Please design the upright that carries side load from a raised wing into the body of a hand-launched aircraft. In a skidding landing the wing's mounting, at z 255, is pushed sideways with 27 N. The body's deck, at z 98, is too thin to help.

Heights z are from the ground, y is right from the centre.

- Below, it bonds to the rear of a plywood frame that fills the body: inside width 68, top at z 97 in the middle and falling 1.2° to each side, corner radius 16.
- A keel plate at y −14.5 to −11.5 is slotted for it from z 76.85 up, 6.15 wide.
- The deck has a slot 18.4 wide and 9 long.
- The fairing above leaves 17.6 of width.
- At the top, a rib from z 243 to 249 has a mortise 8.3 × 6.3.
- A Ø9 hole at y 18, z 86 passes leads.
- Keep clear of a hatch rim at y over 30, below z 82.

Dry interior, some damp. 400 a year.

At the deck the load makes 27 N × 157 mm = 4.2 N m. The stem is 17.4 wide, nearly all that the fairing allows, because strength grows with the square of the width. With 6 mm of thickness its section modulus is 303 mm³ and the stress 14 MPa, which plywood bears.

A flat profile with one thickness suits laser cutting, and plywood bonds well to the frame. Varnish keeps out damp.

Below the deck the stem widens into a foot that fills the body from side to side, from z 77 up. It spreads the moment over a wide bond on the frame, where a plain stem would load only a narrow strip. The foot's right end is cut away up to z 83 for the hatch rim, and the lead hole matches the frame's.

At the top, shoulders stop under the rib and an 8 mm tenon enters it. The tenon's corners are bevelled to find the mortise, and it ends 0.5 below the rib's top.

The part in build123d (millimetres):

```python
"""Mast. Takes the wing's rolling moment from the pylon into the front frame, which the thin deck could not.

Drawn lying flat: x here is the brief's y, y is its height z, and the thickness runs aft from the frame's rear face at z = 0.
"""

import math
from build123d import *

ADD = Mode.ADD
CUT = Mode.SUBTRACT
GLUE = 0.05
POD_HALF, BELLY, DECK, POD_R = 35, 4, 98, 17
NOSE_L = 98
POD_WALL = 1.0
POD_DRAFT = 1.2  # degrees by which deck and belly fall away from the centre line
POD_FRONT = [(NOSE_L, POD_HALF, 14, DECK, 32), (147, POD_HALF, 11, DECK, 28.5), (196, POD_HALF, 7.8, DECK, 23.5),
             (245, POD_HALF, 5, DECK, 19), (294, POD_HALF, BELLY, DECK, POD_R)]
MAST_T = 6
MAST_W = 17.4
MAST_Z = 77
MAST_TENON = 8
LEAD_HOLE = (18, 86)  # y, z; for the satellite receiver's lead and the pitot's hose
BAY_HATCH = (322, 500, 26, 77)
RIM_W = 5
WING_Z = 255
SADDLE_T = 6
PYLON_TOP = WING_Z - SADDLE_T


def window(x0, x1, y0, y1, r=0.0, mode=CUT):
    with Locations(((x0 + x1) / 2, (y0 + y1) / 2)):
        RectangleRounded(x1 - x0, y1 - y0, r, mode=mode) if r else Rectangle(x1 - x0, y1 - y0, mode=mode)


def holes(spots, d):
    with Locations(*spots):
        Circle(d / 2, mode=CUT)


def patch(plane, x0, x1, y0, y1, r=0.0):
    with BuildSketch(plane) as outline:
        window(x0, x1, y0, y1, r, ADD)
    return outline.sketch


def pod_section(row, inset=0.0, plane=None, draft=POD_DRAFT):
    x, half, low, high, r = row
    half, low, high = half - inset, low + inset, high - inset
    if not draft:
        return patch(plane or Plane.YZ.offset(x), -half, half, low, high, r - inset)
    fall = half * math.tan(math.radians(draft))
    with BuildSketch(plane or Plane.YZ.offset(x)) as outline:
        Polygon((0, low), (half, low + fall), (half, high - fall), (0, high), (-half, high - fall), (-half, low + fall), align=None)
        fillet([v for v in outline.vertices() if abs(v.X) > 1], r - inset)
    return outline.sketch


def frame_outline(row):
    return pod_section(row, POD_WALL + GLUE, Plane.XY)


half, shoulder = MAST_W / 2, PYLON_TOP - SADDLE_T
with BuildPart() as mast:
    with BuildSketch():
        add(frame_outline(POD_FRONT[-1]))
        window(-POD_HALF, POD_HALF, 0, MAST_Z)
        window(POD_HALF - 5, POD_HALF, 0, BAY_HATCH[3] + RIM_W + 1)
        window(-half, half, MAST_Z, shoulder, mode=ADD)
        Polygon((-MAST_TENON / 2, shoulder), (MAST_TENON / 2, shoulder), (MAST_TENON / 2, PYLON_TOP - 2), (MAST_TENON / 2 - 1, PYLON_TOP - 0.5),
                (1 - MAST_TENON / 2, PYLON_TOP - 0.5), (-MAST_TENON / 2, PYLON_TOP - 2), align=None)
        holes([LEAD_HOLE], 9)
    extrude(amount=MAST_T)

result = mast.part
```
